This fixed housing in a rack dock takes a network controller, 119.8 or 131.2 mm wide and 27.1 high, from behind and holds its left flank against 38 N until a thumb frees it; 30,000 a year. From that flank, mid-height and the controller's face: display view 38 x 16.5 centred at 23.5, through a panel whose back is 8 ahead; sockets 4.2 across, 7 deep, at 80.8 and 108.8, 7 up; contact housing 33 x 2.5 at 94.8, on a board 4.4 ahead with screws at 72.8 (2 up), 116.8 and 200.8 (2 down); flank recess 13 high, 2 deep, 27.7 to 33.7 back; M3 bushes ending 2 ahead at -6.5 and 202.2, 14.5 up and down. A separate right wall, 60 long, slides 11.4 on two 16 mm front tongues; its spring tab, tip 55 from its face and 34.3 back, needs a stop after 2.4, and the cover lies 36.5 back. A slot in the cover, 13 high and running from the controller's mouth out to -25, lets the catch's paddle through and stops its swing.

One PC-ABS moulding does it all, pulled front to back. A sleeve, 27.5 mm high at its foot, guides controller and sliding wall; its 2 mm front wall is the hard stop and screws to the bushes.

Two 4.0 mm pegs, 6.5 long with tapered tips, locate the controller within 0.1 mm. A close opening locates the contact housing, and three bosses with 1.6 mm pilot holes carry its board.

The catch is an arm 12 mm wide, about 2.5 thick at its root and 23 long to the barb, which enters the recess by 1.5 mm. At 38 N the barb bends out only 0.7. A paddle at its end takes the thumb. Openings in the front wall let tool blades form the undersides of barb and paddle, so no side slide is needed.

Grooves 27.8 mm long give the tongues their 11.4 mm plus 0.2 at each end, and a rib stops the tab. A collar around the window shades the display.

The part in CadQuery (millimetres):

```python
"""Bay, from the inside of its left wall (0.2 left of the controller's flank), mid-height and the stop face; y points down, z to the rear."""

import cadquery as cq
from math import radians, sin, tan

PANEL_T = 2.5
WINDOW_X, WINDOW_W, WINDOW_H = -146.3, 38, 16.5
SHORT = 6
SCREW_HOLE = 3.6
SHORT_Y = PANEL_T + SHORT
BOARD_T = 1.6
WALL, ROOT, DRAFT, PLAY = 2, 2.2, 0.5, 0.2  # ROOT: a tall wall's thickness at its foot
SLOPE = tan(radians(DRAFT))
COVER_BACK = 49
END_GAP = 0.4
LARGE, SMALL, CONTROLLER_H = 131.2, 119.8, 27.1
RECESS_AT, RECESS_H, RECESS_DEPTH = 27.7, 13, 2  # its front wall, which the barb holds
PADS_AT, SOCKET_D, SOCKET_PITCH, SOCKET_RISE = 94.8, 4.2, 28, 7
BAY_X, BAY_Y, BAY_W, BAY_H, BAY_R = -170, SHORT_Y + WALL, LARGE + 2 * PLAY, CONTROLLER_H + 2 * PLAY, 4.5
BAY_DEPTH = COVER_BACK - WALL - END_GAP - BAY_Y
TRAVEL = LARGE - SMALL
OVERTRAVEL = 0.2
SLIDER_L = 60
END_PLAY = 0.15
SLIDER_Y = COVER_BACK - 2 * WALL - END_PLAY
SLEEVE_L, FLANGE_H, LUG, LUG_Z = BAY_W + SLIDER_L + BAY_R, 37, 6.3, 14.5
BAY_SCREWS = [(x, z) for x in (-LUG, SLEEVE_L + LUG) for z in (LUG_Z, -LUG_Z)]
GUIDE_D, GUIDE_L, GUIDE_TIP, GUIDE_LEAD = SOCKET_D - PLAY, 6.5, 1.2, 2.5
TONGUE_AT, TONGUE_L = SLIDER_L / 2, 16
TAB_ROOT = 30
TAB_TIP = 55
TAB_SWING = 5.5
CATCH_W, CATCH_ROOT, CATCH_AT, BARB, RAMP, SLIT = RECESS_H - 1, 5, RECESS_AT + 0.3, RECESS_DEPTH - 0.3, 25, 1.5
CATCH_IN, CATCH_OUT = -0.4, -2.8  # the arm's faces at its foot
PADDLE_L, PADDLE_T, PADDLE_TOP, PADDLE_ROOM = 21, 3.2, 43, 3.8  # the thumb's paddle, and its room to swing outward
PADDLE_STOP = PADDLE_L + PADDLE_ROOM
DOCK_X, DOCK_Y, DOCK_WAYS, DOCK_PITCH = BAY_X + PLAY + PADS_AT, 4.5, 13, 2.54
DOCK_L = DOCK_WAYS * DOCK_PITCH
DOCK_TOP = DOCK_Y + BOARD_T
DOCK_PILOT = 1.6
BOSS_D = 5
DOCK_SCREWS = [(-22, -2), (22, 2), (106, 2)]


def drafted(center, length, width, height, radius=0, slope=SLOPE):
    """A block from the centre of its foot, up or down, that narrows with the slope, or widens if that is negative."""
    inset = abs(height) * slope
    foot = cq.Sketch().rect(length, width)
    end = cq.Sketch().rect(length - 2 * inset, width - 2 * inset)
    if radius:
        foot = foot.vertices().fillet(radius)
        end = end.vertices().fillet(radius - inset)
    return cq.Workplane("XY").placeSketch(foot, end.moved(cq.Location((0, 0, height)))).loft().translate(center)


def catch_outline():
    """A catch from the side: up its back and out along the paddle, then down over the ramp, the barb and its face."""
    ramp_top = CATCH_AT + 0.5 + (BARB - CATCH_IN) / tan(radians(RAMP))
    knee = ramp_top - PADDLE_T / 2
    return [(CATCH_OUT, 0), (CATCH_OUT - knee * SLOPE, knee), (-PADDLE_L, PADDLE_TOP - PADDLE_T), (0.1 - PADDLE_L, PADDLE_TOP - 0.4),
            (1 - PADDLE_L, PADDLE_TOP), (CATCH_IN, ramp_top), (BARB - 0.05, CATCH_AT + 0.5), (BARB, CATCH_AT),
            (CATCH_IN + CATCH_AT * SLOPE, CATCH_AT), (CATCH_IN, 0)]


def catch_strip(outline):
    """An outline, as wide as a catch and with its draft."""
    strip = cq.Workplane("XZ").polyline(outline).close().extrude(CATCH_W, both=True)
    return strip.intersect(drafted((0, 0, 0), 4 * PADDLE_L, CATCH_W, PADDLE_TOP + 1))


def catch_room():
    """What a wall gives up for a catch: its foot, and above the root a slit to each side and the paddle's swing."""
    length = PADDLE_STOP + 2 * BARB
    center = (PADDLE_TOP * SLOPE - PADDLE_STOP + length / 2, 0, CATCH_ROOT)
    foot = drafted((0, 0, 0), 4 * ROOT, CATCH_W, CATCH_ROOT)
    return foot.union(drafted(center, length, CATCH_W + 2 * SLIT, PADDLE_TOP, slope=-SLOPE))


window = WINDOW_X + WINDOW_W / 2 - BAY_X + 0.5 - CATCH_IN, WINDOW_H + 1
window_x = CATCH_IN + window[0] / 2
dock = DOCK_X - BAY_X
down = cq.Vector(0, 0, -1)

# Sleeve, open to the rear
bay = drafted((SLEEVE_L / 2, 0, 0), SLEEVE_L + 2 * ROOT, BAY_H + 2 * ROOT, BAY_DEPTH, BAY_R + ROOT)
bay = bay.cut(drafted((SLEEVE_L / 2, 0, 0), SLEEVE_L, BAY_H, BAY_DEPTH, BAY_R, -SLOPE))

# Left catch
bay = bay.cut(catch_room()).union(catch_strip(catch_outline()))

# Rib that stops the locking tab
rib_h = SLIDER_Y - BAY_Y - (TAB_TIP - TAB_ROOT) * sin(radians(TAB_SWING))
bay = bay.union(drafted((BAY_W + TAB_TIP - TRAVEL / 2, 0, 0), TRAVEL + 4, WALL, rib_h))

# Front wall with its lugs: the controller's stop
flange = drafted((SLEEVE_L / 2, 0, 0), SLEEVE_L + 2 * LUG + 8, FLANGE_H, -WALL, 2)
flange = flange.cut(drafted((CATCH_OUT - LUG, 0, 0), 2 * LUG, window[1], -WALL, 1, -SLOPE))
bay = bay.union(flange)

# Two guide pegs align the controller before the pins touch, and stop one that is upside down or out of place
peg = (
    cq.Workplane("XZ")
    .polyline([(0, 0), (GUIDE_D / 2, 0), (GUIDE_D / 2, GUIDE_L - GUIDE_LEAD), (GUIDE_TIP / 2, GUIDE_L), (0, GUIDE_L)])
    .close()
    .revolve(360, (0, 0, 0), (0, 1, 0))
)
for x in (dock - SOCKET_PITCH / 2, dock + SOCKET_PITCH / 2):
    bay = bay.union(peg.translate((x, -SOCKET_RISE, 0)))

# Collar that shades the display, and bosses for the dock board
bay = bay.union(drafted((window_x, 0, -WALL), window[0] + 2 * WALL, window[1] + 2 * WALL, PLAY - SHORT, WALL))
boss_l = SHORT_Y - DOCK_TOP
boss = cq.Solid.makeCone(BOSS_D / 2, BOSS_D / 2 - boss_l * SLOPE, boss_l, cq.Vector(0, 0, -WALL), down)
for x, y in DOCK_SCREWS:
    bay = bay.union(cq.Workplane(obj=boss.translate(cq.Vector(dock + x, y, 0))))

# Window, the opening that locates the connector, the slider's two grooves and the screw holes
cut_l = WALL + SHORT
bay = bay.cut(drafted((window_x, 0, 0), *window, -cut_l, slope=-SLOPE))
bay = bay.cut(drafted((dock, 0, 0), DOCK_L + PLAY, DOCK_PITCH + PLAY, -cut_l, 0.2, -SLOPE))
for y in (-(BAY_H - WALL) / 2, (BAY_H - WALL) / 2):
    groove_at = (BAY_W + TONGUE_AT - TRAVEL / 2, y, 0)
    bay = bay.cut(drafted(groove_at, TONGUE_L + TRAVEL + 2 * OVERTRAVEL, WALL, -cut_l, slope=-SLOPE))
screw_hole = cq.Solid.makeCone(SCREW_HOLE / 2, SCREW_HOLE / 2 + cut_l * SLOPE, cut_l, cq.Vector(0, 0, 0), down)
for x, y in BAY_SCREWS:
    bay = bay.cut(cq.Workplane(obj=screw_hole.translate(cq.Vector(x, y, 0))))

# pilot holes
bay = bay.copyWorkplane(cq.Workplane("XY", origin=(dock, 0, 0))).pushPoints(DOCK_SCREWS).hole(DOCK_PILOT)

result = bay
```
